This bolt carries one jaw of a hand bolt cutter and also sets its position. Measured from under the head, it passes through a serrated washer (10.5 mm bore, 1.1 mm high), a 5 mm plate, an 8.6 mm long bush, another 5 mm plate, a 1.6 mm washer and an M8 locknut 9.2 mm high. The plates have 10 mm holes. The bush has a 10 mm bore with a flat 4.2 mm from the axis, and its outside is off-centre toward that flat.

With the nut slack, the owner turns the bolt by an ordinary spanner, and the bush must turn with it. He must be able to see which way the bush points. With the nut tight, about 12 kN clamps the stack. In a cut the bush pushes sideways with 23 kN and the two plates hold it. The tool lives outdoors. 40,000 a year.

At this number the bolt is cold headed from 23MnB4 wire with the flat and pointer formed in the die. The thread is rolled, and the bolt is hardened to class 10.9 and blackened.

The shank is 9.92 mm thick and 19.2 mm long. It ends 0.5 mm inside the rear plate, so the nut pulls on the stack and not on the shank, yet both shear planes fall on the shank. With the flat taken off, the section is 74 mm²: 23,000/(2 × 74) = 155 MPa.

The flat lies 4.12 mm from the axis. It begins 1 mm before the bush and runs out at the shank's end, so the bush slides on from the thread side. The M8 thread, 4 mm in radius, passes below it.

The hexagon is 16 mm across flats, with a pointer sunk 0.7 mm that points the same way as the flat. The 32 mm length brings the thread through the locknut.

The model, in CadQuery:

```python
"""Jaw bolt."""

from math import cos, radians, sqrt, tan
import cadquery as cq

SHANK_PLAY = 0.08                  # taken off the jaw bolts, which are clamped, and stay as headed
SIDE_PLAY = 0.1                    # of the jaws between the straps, which the bushes hold apart
JAW_T = 8.5
STRAP_T = 5
JAW_BOLT_AF = 16                   # spanner size
JAW_BOLT_HEAD = 6.4
JAW_BOLT_L = 32
JAW_BOLT_M = 8
SHANK_D = 10
BUSH_L = JAW_T + SIDE_PLAY
SERRATED_H = 1.1                   # over its teeth, clamped flat
BUSH_AT = SERRATED_H + STRAP_T     # from under the head
PACK = BUSH_AT + BUSH_L + STRAP_T
SHANK_L = PACK - 0.5               # one diameter through both shear planes, ending within the rear strap
KEY_FLAT, KEY_FROM = 4.2, BUSH_AT - 1           # the flat that turns the bush: from the axis, and from under the head
LEAD_IN = 0.4                      # chamfer of the shank
POINTER, POINTER_DEPTH = [(-6.3, 0, 0.4), (1, 0, 2)], 0.7
POINT = 0.1                        # chamfer of all bolts, as a share of the thread


def hexagon(af, height):
    """A bolt head on z = 0, with its corners turned off at 30 degrees."""
    flat, rim = af / 2 - 0.1, 0.6 * af
    drop = (rim - flat) * tan(radians(30))
    turned = (
        cq.Workplane("XZ")
        .polyline([(0, 0), (rim, 0), (rim, height - drop), (flat, height), (0, height)])
        .close()
        .revolve(360, (0, 0, 0), (0, 1, 0))
    )
    return cq.Workplane("XY").polygon(6, af / cos(radians(30))).extrude(height).intersect(turned)


bolt = hexagon(JAW_BOLT_AF, JAW_BOLT_HEAD)
for d, length, point in ((SHANK_D - SHANK_PLAY, SHANK_L, LEAD_IN), (JAW_BOLT_M, JAW_BOLT_L, POINT * JAW_BOLT_M)):
    bolt = bolt.union(cq.Workplane("XY").circle(d / 2).extrude(-length).faces("<Z").edges().chamfer(point))

key = (
    cq.Workplane("XY")
    .box(SHANK_D, SHANK_D, SHANK_L, centered=(False, True, False))
    .translate((SHANK_PLAY - KEY_FLAT - SHANK_D, 0, -KEY_FROM - SHANK_L))
)
bolt = bolt.cut(key)

# The pointer is a belt round two circles, which it leaves along their common tangents
(x0, y0, r0), (x1, y1, r1) = POINTER
nx = (r0 - r1) / (x1 - x0)
ny = sqrt(1 - nx**2)
pointer = (
    cq.Workplane("XY", origin=(0, 0, JAW_BOLT_HEAD))
    .moveTo(x0 + r0 * nx, y0 - r0 * ny)
    .lineTo(x1 + r1 * nx, y1 - r1 * ny)
    .threePointArc((x1 + r1, y1), (x1 + r1 * nx, y1 + r1 * ny))
    .lineTo(x0 + r0 * nx, y0 + r0 * ny)
    .threePointArc((x0 - r0, y0), (x0 + r0 * nx, y0 - r0 * ny))
    .close()
    .extrude(-POINTER_DEPTH)
)

result = bolt.cut(pointer)
```
